To fill a hand-held syringe dispenser, the user pushes this thumb piece up the front of the handle; to empty it, down again. Heights are from the lower end of the handle's slot, depths from the handle's flat front face.
- Slot: 8.4 mm wide and 74.5 mm long. The piece is guided by it, and its lower end must stop the downward travel.
- Rack behind the slot: a strip from 2.55 to 4.8 mm deep, with two windows 8.2 mm high centred at 11, their inner edges 4 mm and their outer edges 7.5 mm apart. The piece is attached here from the front, once the rack is inside.
- Travel: 49.4 mm. The handle flares out from 75 upwards, so at rest nothing may stand above 25.
- Load: 25 N up or down, by a thumb or finger that may be gloved and wet.
- Ethanol wipes. 20,000 a year.

Pushing up and pushing down need different faces. The front is a waist about 5 mm deep with six grooves, and it runs out into a shelf at the top: a thumb pushes up under the shelf, and a finger presses down on it. The piece is 26 mm high and 14 mm wide. At rest it ends 24 mm up, below the flare.

It is moulded in ABS and cored from behind to avoid a thick lump. Two guides 8.1 mm wide run in the slot with 0.15 mm a side. They stand 20 mm apart between their facing sides, which limits tilting, and the lower one is the stop.

Two clips, 1 mm thick, go through the rack's windows and hook behind the strip. Each bends about 0.4 mm over 5 mm: 1.5 × 1 × 0.4/5² = 2.4% strain. That is high for ABS, and acceptable only because they are fitted once. In use, 25 N loads them in shear, over 8 mm of height.

The model, in FreeCAD:

```python
"""Filling slide. From its lower end, at rest 2 mm below the slot's, and from the face that runs on the body.
The constants that give places count from the underside of the handle's foot and from its axis."""

import math

import FreeCAD as App
import Part
from FreeCAD import Vector

PLAY = 0.15  # a side, between mouldings that slide
GUIDE = 0.1  # play in depth, at the handle's face and behind the rack's strip
FRONT = -17.2
SLOT_W = 8.4
SLOT_Z = 80
RAIL_X = -14.7
RACK_BACK = RAIL_X + GUIDE / 2
RACK_FACE = -12.4
SLIDE_Z, SLIDE_L, SLIDE_W = 78, 26, 14
CLIP_Z, CLIP_L, CLIP_HALF, CLIP_T, BARB = 91, 8, 3.7, 1, 0.45
CLIP_REACH = RACK_FACE - FRONT + 2 * GUIDE
TAPER = math.tan(math.radians(1))


def side(x, z):
    return Vector(x, -SLIDE_W, z)


def spline(points, start, end):
    curve = Part.BSplineCurve()
    curve.interpolate([side(*p) for p in points],
                      InitialTangent=Vector(start[0], 0, start[1]),
                      FinalTangent=Vector(end[0], 0, end[1]))
    return curve.toShape()


def span(x, half, z0, z1):
    """A rectangle by its limits."""
    return Part.makePolygon([Vector(x, -half, z0), Vector(x, half, z0), Vector(x, half, z1),
                             Vector(x, -half, z1), Vector(x, -half, z0)])


def outline(depth):
    """The slide's rounded outline, drawn in by the taper at this depth."""
    inset = depth * TAPER
    y, z0, z1 = SLIDE_W / 2 - inset, inset, SLIDE_L - inset
    r0, r1 = 4 - inset, 1.5 - inset
    k = 1 - math.sqrt(0.5)

    def p(y, z):
        return Vector(-depth, y, z)

    return Part.Wire([
        Part.LineSegment(p(y, z0 + r0), p(y, z1 - r1)).toShape(),
        Part.Arc(p(y, z1 - r1), p(y - k * r1, z1 - k * r1), p(y - r1, z1)).toShape(),
        Part.LineSegment(p(y - r1, z1), p(r1 - y, z1)).toShape(),
        Part.Arc(p(r1 - y, z1), p(k * r1 - y, z1 - k * r1), p(-y, z1 - r1)).toShape(),
        Part.LineSegment(p(-y, z1 - r1), p(-y, z0 + r0)).toShape(),
        Part.Arc(p(-y, z0 + r0), p(k * r0 - y, z0 + k * r0), p(r0 - y, z0)).toShape(),
        Part.LineSegment(p(r0 - y, z0), p(y - r0, z0)).toShape(),
        Part.Arc(p(y - r0, z0), p(y - k * r0, z0 + k * r0), p(y, z0 + r0)).toShape(),
    ])


seat, catch, middle = RACK_BACK - FRONT + GUIDE, CLIP_REACH, CLIP_Z - SLIDE_Z

profile = Part.Wire([
    Part.LineSegment(side(-1.5, -0.2), side(0, -0.2)).toShape(),
    Part.LineSegment(side(0, -0.2), side(0, SLIDE_L + 1)).toShape(),
    Part.LineSegment(side(0, SLIDE_L + 1), side(-10.4, SLIDE_L + 1)).toShape(),
    spline([(-5.2, 15.5), (-6.4, 19), (-9.4, 22.2), (-10.4, SLIDE_L + 1)], (0, 1), (0.2, 1)),
    Part.LineSegment(side(-5.2, 15.5), side(-5.2, 8)).toShape(),
    spline([(-1.5, -0.2), (-3.8, 2.4), (-5.2, 8)], (-1, 0.7), (0, 1)),
])
slide = Part.Face(profile).extrude(Vector(0, 2 * SLIDE_W, 0))
slide = slide.common(Part.makeLoft([outline(0), outline(12)], True, True))
slide = slide.makeFillet(0.7, [
    e for e in slide.Edges
    if e.BoundBox.XMax < -1
    and (abs(e.CenterOfMass.y) > 1 or not 1 < e.CenterOfMass.z < SLIDE_L - 1)
])

# Thumb grooves
for i in range(6):
    slide = slide.cut(Part.makeCylinder(0.6, 9, Vector(-5.4, -4.5, 6.5 + 2 * i), Vector(0, 1, 0)))

# Cored from behind
for half, z0, z1, depth in ((CLIP_HALF - CLIP_T, 4.5, 22, 2.9), (5, 4, middle - CLIP_L / 2, 2.6),
                            (5, middle + CLIP_L / 2, 23.6, 3.4), (4.6, 21.6, 24, 6.6)):
    inset = depth * TAPER
    core = Part.makeLoft([span(0, half, z0, z1),
                          span(-depth, half - inset, z0 + inset, z1 - inset)], True, True)
    slide = slide.cut(core)

# Two guides in the slot, and two clips through the rack
fittings = []
for z in (SLOT_Z - SLIDE_Z, SLIDE_L - 2):
    fittings.append(Part.makeBox(seat, SLOT_W - 2 * PLAY, 2, Vector(0, PLAY - SLOT_W / 2, z)))
clip = [(0, CLIP_HALF - CLIP_T), (catch + 1.3, CLIP_HALF - CLIP_T + 0.1), (catch + 1.3, CLIP_HALF - 0.1),
        (catch + 0.3, CLIP_HALF + BARB), (catch, CLIP_HALF + BARB), (catch, CLIP_HALF), (0, CLIP_HALF)]
for s in (1, -1):
    points = [Vector(x, s * y, middle - CLIP_L / 2) for x, y in clip]
    fittings.append(Part.Face(Part.makePolygon(points + points[:1])).extrude(Vector(0, 0, CLIP_L)))

result = slide.multiFuse(fittings).removeSplitter()
Part.show(result)
```
